Where a drone's folding arm enters the frame, its wires leave the open end of an aluminium tube, 50.8 mm outside and 46.8 mm inside. Something has to close that end, hold the wires still when the arm folds and pulls on them, and keep them off the cut edge.

A braided bundle of about 13 mm comes through, and in the two rear arms also a 12 mm spray hose. One part should serve all four arms. It goes on last: by then the bundle already ends in ring terminals and a plug that won't pass through a close hole. There is 5 mm of free length in front of the tube's end. Spray and water may reach it. That makes 16,000 a year.

The part must seal, grip and open sideways, which points to moulded rubber; EPDM stands up to water and water-based spray, though oils and solvents swell it.

It is a shallow cup. The skirt is 47.4 mm across, 0.6 more than the tube's bore, so it springs against the wall, and a bevel at its tip helps it in. A 2 mm flange stops against the tube's end and covers the cut edge.

The floor is 4 mm thick and has two holes, 13 mm for the bundle and 12 mm for the hose, 18 mm apart. That leaves 5.5 mm of rubber between them. A slit runs from the bundle's hole out at the rim, so the bung is opened and laid round wires that already carry their terminals; in the rear arms it starts at the hose's hole and runs through the other one. A slit moulded 1.4 to 1.5 mm wide in the floor wouldn't shut: the tube squeezes the bung by only 0.6 mm across, so 0.8 to 0.9 mm would stay open between the holes and let water through. So it is cut with a blade after moulding, with no width, and the same squeeze holds it shut. The model draws it 0.1 mm wide, only to show it.

The front arms have no hose, and an open 12 mm hole would leave their end unsealed. So a skin 1 mm thick is moulded across the hose's hole. It stays in the front arms; for the rear arms it is punched out before the slit is cut. One mould thus serves all four, but the finished bungs are two parts, not the one that was wanted. They must be kept apart: a rear one put in a front arm would leave a 12 mm hole open. The model below is the front arms' bung, and with REAR set to True it is the rear arms'.

The part in FreeCAD (millimetres):

```python
"""Cable bung. Grips the arm's wires and hose where they enter the stub. It is slit, and goes round them once they are threaded"""

import FreeCAD as App
import Part
from FreeCAD import Vector

TUBE_D, TUBE_WALL = 50.8, 2
HOSE_D = 12
X = Vector(1, 0, 0)

BUNG_WIRES, BUNG_HOSE = 9, -9
SLIT = 0.1  # cut with a blade after moulding; it has no width, and is drawn just wide enough to show
SKIN = 1  # closes the hose's hole in the front arms
REAR = False  # True: a rear arm's bung, its skin punched out and its slit run on to the hose's hole

r = TUBE_D / 2 - TUBE_WALL + 0.3
profile = [(0, -2), (r + 1.8, -2), (r + 1.8, 0), (r, 0), (r, 9), (r - 1, 10), (r - 3, 10), (r - 3.5, 2), (0, 2)]
points = [Vector(x, y, 0) for y, x in profile]
bung = Part.Face(Part.makePolygon(points + points[:1])).revolve(Vector(0, 0, 0), X, 360)

slit_end = BUNG_HOSE if REAR else BUNG_WIRES
slit = Part.makeBox(12, SLIT, 30 - slit_end, Vector(-2, -SLIT / 2, slit_end))
wires = Part.makeCylinder(13 / 2, 4, Vector(-2, 0, BUNG_WIRES), X)
hose = Part.makeCylinder(HOSE_D / 2, 4 if REAR else 4 - SKIN, Vector(-2, 0, BUNG_HOSE), X)

result = bung.cut(slit).cut(wires).cut(hose).removeSplitter()
Part.show(result)
```
